This is the robot's face plate: it shows the robot's state by a glowing line pattern. Coordinates: x from the middle, positive toward the robot's own left (the right as one faces it), z above the floor.

It stands on an upright 2 mm sheet, free from z 620 to 1,008. Screws come from behind at (±108, 975) and (±88, 660). To the left, a neighbour begins at x 148 between z 709 and 793.

An opal acrylic strip, 2 mm thick, is bonded into the front. It forms a 9 mm wide loop through (±55, 699), (±65, 710), (±94, 947), with 7 mm wide bars from (-88, 912) to (-56, 947), (-3, 947) and (83, 861); (83, 861) to (-56, 947) and (-82, 850); (-82, 850) to (-3, 947). A light sheet, 194 × 256 × 3 mm, sits behind it, centred at z 823. Rain must not get through the pattern. 40 a year, with no tooling.

With no tooling allowed and a groove pattern on both faces, I print the panel in PA12 powder and paint it.

It is a hollow, faceted box, 338 mm wide, 362 mm high and 36 mm deep. The edge stands straight for 14 mm, then slopes in to a smaller face. The sides taper downward and pass the neighbour on the left with 2 mm to spare.

The face is 4 mm thick. In front, a groove 1.5 mm deep, 10 mm wide in the loop and 8 in the bars, takes the acrylic strip with 0.5 mm each side for the bond. Behind it, a narrower channel leaves 1 mm of unpainted nylon. Light shines through that, yet the panel stays closed against rain. The light sheet is bonded flat to the back of the face.

Four bosses, 10 mm across with 3.4 mm pilot holes, take tapping screws from behind, so no screw shows.

CAD program (CadQuery, mm):

```python
"""Chest panel, seen from the front: x runs to the right (the robot's left), y is the height above the floor, z runs outward from the sheet's face."""

import math
import cadquery as cq

WALL = 3  # printed covers
PILOT = 3.4  # for 4.2 tapping screws in PA12
CHEST_BASE, CHEST_FACE = ((95, 634), (126, 666), (169, 941), (117, 996)), ((72, 664), (99, 688), (133, 956), (107, 983))
CHEST_WALL, CHEST_DEEP, CHEST_SCREWS = 14, 36, ((108, 975), (88, 660))
GUIDE_W = 9
GUIDE_LOOP = ((55, 699), (65, 710), (94, 947))
GUIDE_BARS = (((-88, 912), (-56, 947)), ((-88, 912), (-3, 947)), ((-88, 912), (83, 861)), ((-56, 947), (83, 861)), ((-3, 947), (-82, 850)), ((-82, 850), (83, 861)))


def whole(half):
    """A symmetric outline from its right half."""
    return [*half, *((-x, y) for x, y in reversed(half))]


def inset(points, by):
    """A counterclockwise polygon with its edges moved inward."""
    corners = [cq.Vector(*p) for p in points]
    inward = [cq.Vector(0, 0, 1).cross(b - a).normalized() for a, b in zip(corners, corners[1:] + corners[:1])]
    moved = []
    for k, corner in enumerate(corners):
        m, n = inward[k - 1], inward[k]
        skew = m.cross(n).z
        moved.append((corner.x + by * (n.y - m.y) / skew, corner.y + by * (m.x - n.x) / skew))
    return moved


def faceted(levels):
    """A solid through (height, outline) levels, with ruled facets between them: flat where their edges are parallel, else slightly twisted."""
    wires = [cq.Wire.makePolygon([cq.Vector(x, y, z) for x, y in points], close=True) for z, points in levels]
    return cq.Workplane(obj=cq.Solid.makeLoft(wires, True))


def guide(width, z, depth):
    """The guide's loop and bars, from z up."""
    plane = cq.Workplane("XY", origin=(0, 0, z))
    lines = (
        plane.polyline(inset(whole(GUIDE_LOOP), -width / 2)).close()
        .polyline(inset(whole(GUIDE_LOOP), width / 2)).close()
        .extrude(depth)
    )
    for a, b in GUIDE_BARS:
        dx, dy = b[0] - a[0], b[1] - a[1]
        bar = (
            cq.Workplane("XY", origin=((a[0] + b[0]) / 2, (a[1] + b[1]) / 2, z))
            .slot2D(math.hypot(dx, dy) + width - 2, width - 2, math.degrees(math.atan2(dy, dx)))
            .extrude(depth)
        )
        lines = lines.union(bar)
    return lines


base, face = whole(CHEST_BASE), whole(CHEST_FACE)
body = faceted([(0, base), (CHEST_WALL, base), (CHEST_DEEP, face)])
cavity = faceted([(0, inset(base, WALL)), (CHEST_WALL - 2, inset(base, WALL)), (CHEST_DEEP - WALL - 1, inset(face, 1))])

# bosses with pilot holes for tapping screws that come through the sheet
seats = cq.Workplane("XY").pushPoints(whole(CHEST_SCREWS))
bosses = seats.circle(10 / 2).extrude(CHEST_DEEP)
pilots = cq.Workplane("XY").pushPoints(whole(CHEST_SCREWS)).circle(PILOT / 2).extrude(12)

chest = body.cut(cavity).union(bosses).cut(pilots).intersect(body)
chest = chest.cut(guide(GUIDE_W + 1, CHEST_DEEP - 1.5, 1.5))
# under the guide the nylon is 1 thick and unpainted, so that the lamp behind shines through
chest = chest.cut(guide(GUIDE_W - 2, CHEST_DEEP - WALL - 1, 1.5))

result = chest
```
